A hydraulic motor drives a screed auger directly from its end. The motor must hang from the housing's end wall above it, and find its own place on the auger's shaft before it is fixed.

- Motor face: SAE A two-bolt, pilot 82.55 mm, M10 screws 53.2 mm to either side of the axis, put in from outside.
- End wall: four upright slots for M10 bolts, 12.5 mm wide and 24.5 mm long, their middles 22 mm to either side of the axis, 88 and 122 mm above it. The bolts stand 92 and 126 mm above the axis, so that the motor can be set 2 mm up and 10 mm down. The bolts go in from inside the housing; no spanner reaches the outer side once the motor is on.
- Peak torque 240 N m; up to 0.6 kN along the shaft.
- The auger cuts 85 mm below its axis. Stay at least 20 mm above that level.
- Concrete splashes.

Yearly need: 120.

With no spanner on the outer side, the plate must be its own nut. All six M10 holes are tapped, and a thickness of 12.7 mm gives them 1.27 diameters of thread in S235.

The shape is a ring round the motor's pilot with a neck 80 mm wide going up to the four bolts. Torque bends the neck in its plane, at about 23 MPa across a row of bolt holes. The 0.6 kN along the shaft bends it the weak way: 0.6 kN × 92 mm = 55 N m, or 34 MPa between the lower holes.

The pilot's bore has 0.2 mm of play. Under it the rim is rounded and ends 56 mm below the axis, 29 mm above the cut. The slots are in the wall, so the plate needs only round holes. It is laser-cut, tapped and painted.

The part in OpenSCAD (millimetres):

```openscad
// Auger motor plate.

$fn = 180;

T13 = 12.7;
SIDES = [-1, 1];  // left, right
SAE_A_PILOT = 82.55;  // SAE J744 A two-bolt face
SAE_A_BOLT = 53.2;
AUGER_Z = 140;
MOTOR_PLATE_BOLTS = [for (s = SIDES, z = [232, 266]) [s * 22, z]];
eps = 0.1;

function unit(v) = v / norm(v);

// Arc of radius r that rounds corner p between its neighbours a and b.
function corner(a, p, b, r) =
    let (
        u = unit(a - p),
        v = unit(b - p),
        half = acos(u * v) / 2,
        centre = p + unit(u + v) * r / sin(half),
        start = p + u * r / tan(half) - centre,
        from = atan2(start[1], start[0]),
        sweep = -sign(cross(u, v)) * (180 - 2 * half),
        steps = ceil($fn * abs(sweep) / 360)
    )
    [for (i = [0:steps]) centre + r * [cos(from + sweep * i / steps), sin(from + sweep * i / steps)]];

// A closed outline; the third number rounds that corner.
module contour(points) {
    n = len(points);
    xy = [for (p = points) [p[0], p[1]]];
    polygon([
        for (i = [0:n - 1])
            each corner(xy[(i + n - 1) % n], xy[i], xy[(i + 1) % n], points[i][2])
    ]);
}

module circles(d, points) {
    for (p = points)
        translate(p) circle(d = d);
}

module plate() {
    rotate([90, 0, 0])
        difference() {
            linear_extrude(T13, center = true)
                contour([
                    [-40, 181, 3], [-40, 52, 20], [-72, 20, 20], [-72, -18, 15],
                    [0, -68, 54],
                    [72, -18, 15], [72, 20, 20], [40, 52, 20], [40, 181, 3]
                ]);
            linear_extrude(T13 + 2 * eps, center = true) {
                circle(SAE_A_PILOT / 2 + 0.1);
                circles(10, [for (s = SIDES) [s * SAE_A_BOLT, 0]]);  // M10
                circles(10, [for (p = MOTOR_PLATE_BOLTS) [p[0], p[1] - AUGER_Z]]);
            }
        }
}

plate();
```
